- Front face of a drone's camera module; the forward cameras rest against its back.
- Datum: x from the centreline, y as height above the floor.
- Stereo cameras: bodies 6.2 mm square, lenses 6 mm across at (±40, 84.3), glued into the nylon housing behind. They must keep their spacing as it warms by 30 K.
- 4K camera: body 8.5 mm square, lens 7.4 mm across at (0, 99.8). It lies loose in the housing, with 0.2 mm of play each way.
- Foam behind each camera presses it forward lightly.
- Screws of 1.9 mm into the housing at (±45.5, 84.3), (±36.3, 89.5) and (±36.3, 79.1). Two more at (±8.6, 71.2) also hold a bracket in front.
- That bracket's camera, 6.2 mm square, has a flat cable with a plug. Camera and plug must both pass through the plate near (0, 82); the plug needs 9 x 6 mm.
- All lenses stand 2 mm out from their camera bodies and must not lie below the plate's front.
- Dry, 0 to 35 °C; 300 a year.

The plate has to be flat and, through its screws, keep the housing from moving two lenses that are 80 mm apart. Over that distance 30 K stretches FR4 by 0.03 mm and unfilled nylon by over 0.2 mm, so the plate holds the housing back; how far has to be tested. Standard 1.6 mm board stock leaves the lenses 0.4 mm proud. It needs only drilling, solder mask and routing, with no tool to pay for.

The outline is two shallow arcs, 38 mm apart at the middle, that meet in rounded tips 96 mm apart. It follows the cameras: wide at lens height, tall only at the centre where the 4K camera sits. The stereo lens holes are 0.3 mm larger than the lenses and the 4K one 0.8 mm, so the camera bodies bear on the back face, the stereo ones by their corners only, while the lenses stay free. The 4K lens needs the larger hole: its camera can shift by 0.2 mm each way, so by 0.28 mm towards a corner, and the plate by 0.05 mm on its screws. That makes 0.33 mm, where a 7.7 mm hole would leave only 0.15 mm; the 8.2 mm hole leaves 0.4 mm. Three screws surround each stereo camera and keep the plate from bowing under its foam. The screw holes are 2 mm, a close fit. A 10 x 7 mm window passes the bracket's camera and its plug. The remaining small holes and slots have no load to carry. They keep clear of x = ±31, where 25 mm of plate ties the stereo cameras together: upright slots there, with 2 mm holes at their ends, would leave webs of only 2.2 and 3.8 mm.

CAD program (build123d, mm):

```python
"""Nose plate. Carries the front cameras; x is the drone's, y is up."""

from build123d import *

BOARD = 1.6
NOSE_TOP = 106
NOSE_BOTTOM = 68
NOSE_RADII = (71, 92, 5.5)
STEREO_X, STEREO_Z, COLOUR_Z = 40, 84.3, 99.8
STEREO_SCREWS = [(45.5, STEREO_Z), (36.3, STEREO_Z + 5.2), (36.3, STEREO_Z - 5.2)]
MOUNT_SCREW = (8.6, 71.2)
CAMERA, COLOUR_CAMERA = (6.2, 3.5, 6), (8.5, 4.5, 7.4)  # body width, body depth, lens diameter
FLEX_WINDOW, FLEX_WINDOW_Z = (10, 7), 82  # passes the bracket's camera and its plug


def oval(grow, plane):
    """The nose plate's outline, larger all round by grow."""
    top, bottom, tip = NOSE_RADII
    with BuildSketch(plane) as sketch:
        with Locations((0, NOSE_TOP - top)):
            Circle(top + grow)
        with Locations((0, NOSE_BOTTOM + bottom)):
            Circle(bottom + grow, mode=Mode.INTERSECT)
        fillet(sketch.vertices(), tip + grow)
    return sketch.sketch


with BuildPart() as plate:
    with BuildSketch():
        add(oval(0, Plane.XY))
        with Locations((0, COLOUR_Z)):
            Circle(COLOUR_CAMERA[2] / 2 + 0.4, mode=Mode.SUBTRACT)  # this camera is loose: it shifts by up to 0.28, and the plate by 0.05
        with Locations((0, FLEX_WINDOW_Z)):
            RectangleRounded(*FLEX_WINDOW, 1, mode=Mode.SUBTRACT)
        for side in (-1, 1):
            for d, places in ((CAMERA[2] + 0.3, [(STEREO_X, STEREO_Z)]), (2, [*STEREO_SCREWS, MOUNT_SCREW]), (1.6, [(17, 100.2), (17, 73.4)]), (1.4, [(5.8, 101.7)]),
                              (2, [(12.6, 95), (21.6, 95)])):
                with Locations([(side * x, z) for x, z in places]):
                    Circle(d / 2, mode=Mode.SUBTRACT)
            for x, z, length, width in ((16.5, 82.1, 12, 5), (17.1, 95, 9, 1.2)):
                with Locations((side * x, z)):
                    SlotOverall(length, width, mode=Mode.SUBTRACT)
    extrude(amount=BOARD)

result = plate.part
```
